- Joins two links of a toy's folding tail so that each can turn on its own parallel axis and stay where it is put.
- Both links are 9.8 mm wide and 7.2 mm high. Each ends in a clip with a 3.01 mm seat and a 2.9 mm throat.
- Datum: the seat's axis. The link's end reaches 2.6 mm past it, with corners of 1.3 mm radius.
- The two ends must not touch as the links turn.
- Links snap on by hand with up to 23 N and must not slide off sideways.
- Quantity: 200,000 a year. Moulds should open straight, without slides.

Each clip wants a round bar of about 3.1 mm, and something must stop the links sideways. Two bars between two plates do both, in an H shape. The plates stand 10.1 mm apart and leave 0.15 mm beside each link.

The bar spacing follows from the link ends. Their farthest corner is 3.9 mm from the seat's axis, so two ends need 7.9 mm. I set the bars 8.9 mm apart, which leaves 1 mm.

A link pressed on with 23 N, spread over the bar, gives about 23 x 10.1 / 8 = 29 N mm, or 10 MPa in a 3.1 mm bar. ABS is strong enough. The plates are 1.4 mm thick and 17.4 x 8.0 mm, so they cover the link ends.

The mould parts through both bars, and the plates taper away from there.

The part in FreeCAD (millimetres):

```python
"""Coupler. Two bars along x, at y = 0 and COUPLER_L, between two plates."""

import math
import FreeCAD as App
import Part
from FreeCAD import Vector

DRAFT = 1.0
PLAY = 0.2  # the plates' ends slope back this far from the parting, as draft
END_PLAY = 0.15
ROOT = 0.5  # a feature or a cut starts this far inside its neighbour
FAR = 30  # a cut that runs out of the piece ends here
BAR_D = 3.1  # clip bars and pegs
COUPLER_L = 8.9
TAIL_W = 9.8
TAIL_GATE = TAIL_W / 2 + END_PLAY  # half the gap in which a link turns
COUPLER_PLATE, COUPLER_T, COUPLER_CORNER_R = (17.4, 8.0), 1.4, 1.4


def centred(size, at=(0, 0), z=0, inset=0):
    """A rectangular outline at height z, moved inward by inset."""
    dx, dy = size[0] / 2 - inset, size[1] / 2 - inset
    corners = [(-dx, -dy), (dx, -dy), (dx, dy), (-dx, dy), (-dx, -dy)]
    return Part.makePolygon([Vector(at[0] + x, at[1] + y, z) for x, y in corners])


def taper(height, draft=DRAFT):
    return abs(height) * math.tan(math.radians(draft))


def double_pad(size, at, z0, parting, z1):
    """An extrusion that narrows both ways from the parting."""
    tiers = [(z0, taper(parting - z0)), (parting, 0), (z1, taper(z1 - parting))]
    return Part.makeLoft([centred(size, at, z, inset) for z, inset in tiers], True, True)


def across(points, x0, x1):
    """A side outline (y, z), extruded along x."""
    outline = Part.makePolygon([Vector(x0, y, z) for y, z in points + points[:1]])
    return Part.Face(outline).extrude(Vector(x1 - x0, 0, 0))


def bar(at, gap):
    """A clip bar along x at (y, z), across a gap."""
    return Part.makeCylinder(BAR_D / 2, gap + 2 * ROOT, Vector(-gap / 2 - ROOT, *at), Vector(1, 0, 0))


long, high = COUPLER_PLATE[0] / 2, COUPLER_PLATE[1] / 2
end = [(long - PLAY, -high), (long, 0), (long - PLAY, high)]
outline = end + [(-y, z) for y, z in reversed(end)]
side = across([(y + COUPLER_L / 2, z) for y, z in outline], -FAR, FAR)
corners = [e for e in side.Edges
           if abs(e.CenterOfMass.x) < 0.01 and abs(e.CenterOfMass.z) > high - 0.01]
side = side.makeFillet(COUPLER_CORNER_R, corners)

parts = []
for way in (1, -1):
    at = (way * (TAIL_GATE + COUPLER_T / 2), COUPLER_L / 2)
    parts.append(double_pad((COUPLER_T, FAR), at, -high, 0, high).common(side))
for y in (0, COUPLER_L):
    parts.append(bar((y, 0), 2 * TAIL_GATE))

result = parts[0].multiFuse(parts[1:]).removeSplitter()
Part.show(result)
```
